Up to three thruster cables run side by side along each flank of an underwater vehicle, through openings in its frames. At two frames they need holding, so that they stay off the edges and away from the propellers.

The datum is the upper of two 2.3 mm pilot holes in the frame; x points outboard.
- The second pilot hole is 22 mm below the first. The frame is a 10 mm plastic plate, which ends 14 mm outboard of the upper hole and 11 mm outboard of the lower. Beyond that it is open.
- The rubber cables are 6 mm thick. Their centres lie at x 24, 1 mm down; x 22, 12 mm down; and x 18, 21 mm down.
- Cables must go in and out by hand with both ends connected.
- Both flanks need the part, the left being the mirror image of the right.
- It is used in fresh water and in sun.
- Four a year.

Four pieces with three odd-placed seats suit powder-printed PA12, which is tough enough for small lips to be pushed past.

I make it a plain plate, 5 mm thick, with nothing on either face. Turned over, the same piece then fits the other flank. Two 3.2 mm holes take tapping screws into the frame's pilots, and the plate reaches out from there over the open window.

Each seat is a 6 mm round hole with a 4.8 mm mouth toward the outboard edge. The rubber squeezes by 1.2 mm on its way in and then fills the hole, so a cable can be pressed in without pulling its plug. The outboard edge slopes to follow the seats. At least 3.6 mm of plastic stays between neighbouring seats, and 4 mm above and below them.

The model, in FreeCAD:

```python
"""Cable comb. x runs outboard and y up; the origin lies 116 mm inboard of the upper screw hole and 7 mm above it."""

import FreeCAD as App
import Part
from FreeCAD import Vector

PASS = {2.9: 3.2, 3.5: 3.9}
CLIP_T = 5
CLIP_W = 10
CLIP_MOUTH = 0.8
THRUSTER_LANES = {"front heave": (140, -8), "front level": (138, -19), "rear level": (134, -28)}
COMB_OUTLINE = [(111, -1, 3), (111, -35, 3), (139, -35, 2), (145, -1, 2)]
COMB_SCREWS = [(116, -7), (116, -29)]
LEAD_D = 6


def rounded(corners):
    """A plate through corners (x, y, radius)."""
    points = [Vector(x, y, 0) for x, y, radius in corners]
    plate = Part.Face(Part.makePolygon(points + points[:1])).extrude(Vector(0, 0, CLIP_T))
    for x, y, radius in corners:
        if radius:
            middle = Vector(x, y, CLIP_T / 2)
            edges = [e for e in plate.Edges if e.CenterOfMass.distanceToPoint(middle) < 1e-4]
            plate = plate.makeFillet(radius, edges)
    return plate


def keyhole(d):
    """A seat that a cable of this diameter is pressed into from +x."""
    seat = Part.makeCylinder(d / 2, CLIP_T)
    mouth = Part.makeBox(CLIP_W, CLIP_MOUTH * d, CLIP_T, Vector(0, -CLIP_MOUTH * d / 2, 0))
    return seat.fuse(mouth)


comb = rounded(COMB_OUTLINE)
for x, y in THRUSTER_LANES.values():
    comb = comb.cut(keyhole(LEAD_D).translated(Vector(x, y, 0)))
for x, y in COMB_SCREWS:
    comb = comb.cut(Part.makeCylinder(PASS[2.9] / 2, CLIP_T, Vector(x, y, 0)))

result = comb.removeSplitter()
Part.show(result)
```
